Datum: the bending axis of a robot's wrist, along x; y points to the back, z up to the hand.

- The part links forearm and hand, so that the hand bends about x and swings about a second axis along y, 5.5 mm higher.
- Forearm: a fork with 11.2 mm between its ears, its floor 8.6 mm under the datum. A hardened 4 mm pin, 20 mm long, turns in the ears and is held fast in this part.
- Hand: two ears with bush flanges at y = -3.55 and 5.55. A hardened 5 mm pin turns in them and is also held fast here.
- The hand's underside lies at z = 13, runs into its ears, 1 mm outside the bush flanges' faces, with 2 mm fillets, and swings 45 degrees one way and 15 the other relative to this part.
- Load: 1,100 N, with a couple of up to 18 N m across either pin.
- Dry, indoors; 100 a year.

Both pins must run right through, and their axes are only 5.5 mm apart. That leaves 5.5 - 2 - 2.5 = 1 mm of metal between them, in a block 11 mm wide and 9 mm deep.

The couple presses hardest on the 5 mm pin's bore: 6 x 18,000 / (5 x 9²) = 267 MPa. That reverses with every load change and would be over half of 7075's yield. 42CrMo4 at 30 HRC yields at about 750 MPa, so the block is milled from it and blackened.

The bores are reamed 0.02 mm under the pins' size for a press fit. A 1 mm port in the front face lets retaining compound reach the lower pin.

The top stops at z = 10. As the hand swings, the block's upper corners pass on a radius of √(5.5² + 4.5²) = 7.1 mm round the swing axis. The hand's underside is 7.5 mm away, so 0.4 mm remains, and a little under 0.2 at the ears' fillets. The lower edges are chamfered.

The model, in build123d:

```python
"""Wrist cross. Tempered steel. The couple of up to 18 N m bears on its bores with 270 MPa, and bends the solid, hardened pins with 320 and 450 MPa."""

import math
from functools import cache
from typing import NamedTuple
from build123d import *

LEAD_IN = 0.3
DOWEL_PRESS = 0.02
YAW_Z = 5.5
YAW_BUSH = (5, 7, 5, 10, 1)  # bore, outside, length, flange across and thick
CROSS_W, CROSS_Y, CROSS_Z, CROSS_CHAMFER, CROSS_PORT = 11, (-3.5, 5.5), (-3.6, 10), 1.8, (1, -0.8)  # port: across, height
WRAPPED_BUSH_BORE = 4


def tan(degrees):
    return math.tan(math.radians(degrees))


def figure(*points):
    """A polygon through its corners, in either sense."""
    area = sum(a[0] * b[1] - a[1] * b[0] for a, b in zip(points, points[1:] + points[:1]))
    with BuildSketch() as sketch:
        Polygon(*(points if area > 0 else points[::-1]), align=None)
    return sketch.sketch


PITCH = {1.6: 0.35, 2: 0.4, 2.5: 0.45, 3: 0.5, 4: 0.7, 6: 1}
X = Vector(1, 0, 0)
Y = Vector(0, 1, 0)


class Hole(NamedTuple):
    """kind: drill, ream, tap, flat (a counterbore) or mouth (only a lead-in). A blind one is drilled on past its depth and ends in the drill's point."""
    at: tuple
    along: Vector
    d: float
    depth: float
    kind: str = "drill"
    blind: bool = False
    lead: float = 0.0

    @property
    def drill_d(self):
        return {"tap": self.d - PITCH.get(self.d, 0), "ream": round(self.d, 1) - 0.15}.get(self.kind, self.d)

    @property
    def drill_depth(self):
        return self.depth + self.blind * {"tap": 1.5 * PITCH.get(self.d, 0) + 0.1, "ream": 0.6}.get(self.kind, 0)


def holes(*drilled):
    """The solids that the holes take away."""
    solids = []
    for hole in drilled:
        r, core = hole.d / 2, hole.drill_d / 2
        outline = [(0, 0), (r + hole.lead, 0), (r, hole.lead)] if hole.lead else [(0, 0), (r, 0)]
        outline += [(r, hole.depth)] if hole.depth > hole.lead else []
        outline += [(core, hole.depth), (core, hole.drill_depth)] if hole.drill_depth > hole.depth else []
        solids.append(Plane(hole.at, z_dir=hole.along).location * turned(*outline, (0, hole.drill_depth + hole.blind * core * tan(31))))
    return solids


def reamed(centre, along, d, width):
    """A reamed bore through a width, with a lead-in at both mouths."""
    near, far = (tuple(Vector(centre) + along * way * width / 2) for way in (-1, 1))
    return [Hole(near, along, d, width, "ream", lead=LEAD_IN), Hole(far, -along, d, LEAD_IN, "mouth", lead=LEAD_IN)]


@cache
def turned(*points):
    """A solid of revolution about z, from its (radius, z) corners."""
    with BuildPart() as part:
        with BuildSketch(Plane.XZ):
            add(figure(*points))
        revolve(axis=Axis.Z)
    return part.part


def cross_holes():
    """Both pins are pressed in. Retaining compound reaches the pitch pin through the port."""
    return [*reamed((0, 0, 0), -X, WRAPPED_BUSH_BORE - DOWEL_PRESS, CROSS_W), *reamed((0, sum(CROSS_Y) / 2, YAW_Z), -Y, YAW_BUSH[0] - DOWEL_PRESS, CROSS_Y[1] - CROSS_Y[0]),
            Hole((0, CROSS_Y[0], CROSS_PORT[1]), Y, CROSS_PORT[0], WRAPPED_BUSH_BORE / 2)]


def cross_profile():
    (front, rear), (bottom, top), cut = CROSS_Y, CROSS_Z, CROSS_CHAMFER
    return figure((rear, top), (front, top), (front, bottom + cut), (front + cut, bottom), (rear - 2 * cut, bottom), (rear, bottom + 2 * cut))


with BuildPart() as part:
    with BuildSketch(Plane.YZ):
        add(cross_profile())
    extrude(amount=CROSS_W / 2, both=True)
    add(holes(*cross_holes()), mode=Mode.SUBTRACT)

result = part.part
```
